This plate ties two uprights together and holds one end of a shielded transformer; two plates share about 41 g. Use the microphone's axis as the origin, x towards the uprights, y to the rear.

The uprights' flat inner faces are at x = ±11, and an M1.6 screw comes through each at y = 0, at half the plate's thickness. The shield's end, 11 in x by 19.6 in y, passes through the middle and is lacquered there. Two transformer leads run through at (±7.9, 3.1) in insulating liners of Ø2.4. Four Ø1.6 wires run up the back at y = 11.3, between x = −2.4 and 3.6, and should be laid in from behind, not threaded.

A housing of 26 bore slides over the lot. Yearly need: 600.

The plate sets the distance between the uprights, so its two side edges matter most. It is cut by laser from 3 mm sheet of 7075-T6, whose tolerance takes in the 3.04 drawn, milled to 22 mm across those edges, then drilled, tapped and painted, with those edges and the threads masked. The other edges follow Ø25.5, inside the housing.

The window is 11.5 × 20.1, which leaves 0.25 mm all round for the lacquer. A 9 mm gap opens it to the rear, so the wires can be laid in from behind. The lead holes are Ø2.3 and grip the Ø2.4 liners.

The thickness leaves 0.7 mm on either side of an M1.6 thread. The threads are blind, 3.3 deep with 0.7 of core hole beyond, so 1.25 mm of metal remains before the window.

The model, in FreeCAD:

```python
"""End plate."""

import FreeCAD as App
import Part
from FreeCAD import Vector

PITCH = {1.6: 0.35, 2: 0.4, 3: 0.5}
PLATE_THREAD = 3.3
BODY_D = 25.5  # plate and uprights share it, inside the housing
RAIL_X = 11
PLATE_T = 3.04
CUT_PLAY = 0.25
WIRE_GAP = 9
LEAD_HOLE = 2.3
LEAD_X = 7.9
LEAD_Y = 3.1
SHIELD_D = 19.6
STRAP_W = 11


def tapped(body, pos, direction, d, depth):
    """A blind thread, with two pitches of core hole under it."""
    thread = Part.makeCylinder(d / 2, depth, pos, direction)
    core = Part.makeCylinder((d - PITCH[d]) / 2, depth + 2 * PITCH[d], pos, direction)
    return body.cut(thread.fuse(core))


COIL_LEADS = [(LEAD_X, LEAD_Y), (-LEAD_X, LEAD_Y)]

window_x = STRAP_W + 2 * CUT_PLAY
window_y = SHIELD_D + 2 * CUT_PLAY
window = Part.makeBox(window_x, window_y, PLATE_T, Vector(-window_x / 2, -window_y / 2, 0))
upright_edges = [e for e in window.Edges if e.BoundBox.ZLength > PLATE_T / 2]
window = window.makeFillet(2 * CUT_PLAY, upright_edges)
wire_gap = Part.makeBox(WIRE_GAP, BODY_D, PLATE_T, Vector(-WIRE_GAP / 2, 0, 0))

plate = Part.makeCylinder(BODY_D / 2, PLATE_T)
plate = plate.common(
    Part.makeBox(2 * RAIL_X, 2 * BODY_D, PLATE_T, Vector(-RAIL_X, -BODY_D, 0))
)
plate = plate.cut(window).cut(wire_gap)
for x, y in COIL_LEADS:
    plate = plate.cut(Part.makeCylinder(LEAD_HOLE / 2, PLATE_T, Vector(x, y, 0)))
for side in (1, -1):
    plate = tapped(
        plate, Vector(side * RAIL_X, 0, PLATE_T / 2), Vector(-side, 0, 0), 1.6, PLATE_THREAD
    )

result = plate
Part.show(result)
```
